The female half of a bracelet clasp needs a closed end that also takes the pull of the band. I'd like you to design it.

Measure x from the closed end toward the mouth, with y toward the wrist and z across the band. At x = 4 mm it is hard soldered to a sleeve, 3.8 mm in z by 2.6 mm in y outside, with 0.8 mm corners and 0.3 mm walls. The band's last loop hangs on the closed end. It is a strip 1.5 mm wide and 0.3 mm thick, 1.7 mm high inside, and it is closed round your part by welding. It must swing at least 90° each way and pulls with 30 N.

A ball stud with a 0.6 mm foot stands on the edge at z = -1.9 mm, x = 3.2 mm. The clasp touches skin and should look smooth. Quantity: 20,000 a year.

I draw the end as a cup from 0.3 mm brass C260, 4 mm long and with the sleeve's own section, so that the two meet flush for soldering. Seen from the wrist its end is a half circle of 1.9 mm radius.

Two windows, 1.7 mm wide and reaching 1.8 mm back, leave a bar 1.4 mm high across the end. The loop's strip passes through them with 0.1 mm on each side and has room to swing.

The flat strip bears on the curved bar at its two edges, close to the sides of the windows. Each end of the bar, with a section of 0.42 mm², takes 15 N, or 36 MPa in shear, which suits brass softened by the soldering.

A 0.65 mm hole in the edge locates the stud's foot. The cap is gilded after soldering.

CAD program (FreeCAD, mm):

```python
"""Box cap."""

import FreeCAD as App
import Part
from FreeCAD import Vector

SHEET = 0.3  # walls of the cap and its sleeve
PLAY, RUN, FIT = 0.05, 0.1, 0.05  # beside what moves between two faces; of a pivot in its hole; of a rivet in its hole
SLIDE_W = 1.5
GAP = SLIDE_W + 2 * PLAY  # the loop's strip with play on both sides
CLASP_H = 3.8
CLASP_W = 2.6
CLASP_R = 0.8
CAP_L = 4
BAR_W = 1.4
WINDOW_L = 1.8
POST_X = 3.2
POST_FOOT_D = 0.6


def cap_body(inset=0):
    """The outside of a clasp cap, or with an inset the room in it."""
    r = CLASP_H / 2 - inset
    y = CLASP_W / 2 - inset
    bottom_end = Vector(CAP_L, -y, -r)
    bottom = Vector(inset + r, -y, -r)
    nose = Vector(inset, -y, 0)
    top = Vector(inset + r, -y, r)
    top_end = Vector(CAP_L, -y, r)
    outline = Part.Wire([
        Part.LineSegment(bottom_end, bottom).toShape(),
        Part.Arc(bottom, nose, top).toShape(),
        Part.LineSegment(top, top_end).toShape(),
        Part.LineSegment(top_end, bottom_end).toShape(),
    ])
    body = Part.Face(outline).extrude(Vector(0, 2 * y, 0))
    # only the edges around the two sides run along x; the open end stays sharp
    edges = [e for e in body.Edges if e.BoundBox.XLength > 0.01]
    return body.makeFillet(CLASP_R - inset, edges)


def cap_shell():
    height = GAP + RUN
    windows = [
        Part.makeBox(2 * WINDOW_L, CLASP_W, height, Vector(-WINDOW_L, y, -height / 2))
        for y in (-BAR_W / 2 - CLASP_W, BAR_W / 2)  # two windows leave a bar for the loop
    ]
    shell = cap_body().cut(cap_body(SHEET))
    for window in windows:
        shell = shell.cut(window)
    return shell


post_hole = Part.makeCylinder(
    (POST_FOOT_D + FIT) / 2, 4 * SHEET, Vector(POST_X, 0, -CLASP_H / 2 - 2 * SHEET)
)

result = cap_shell().cut(post_hole)
Part.show(result)
```
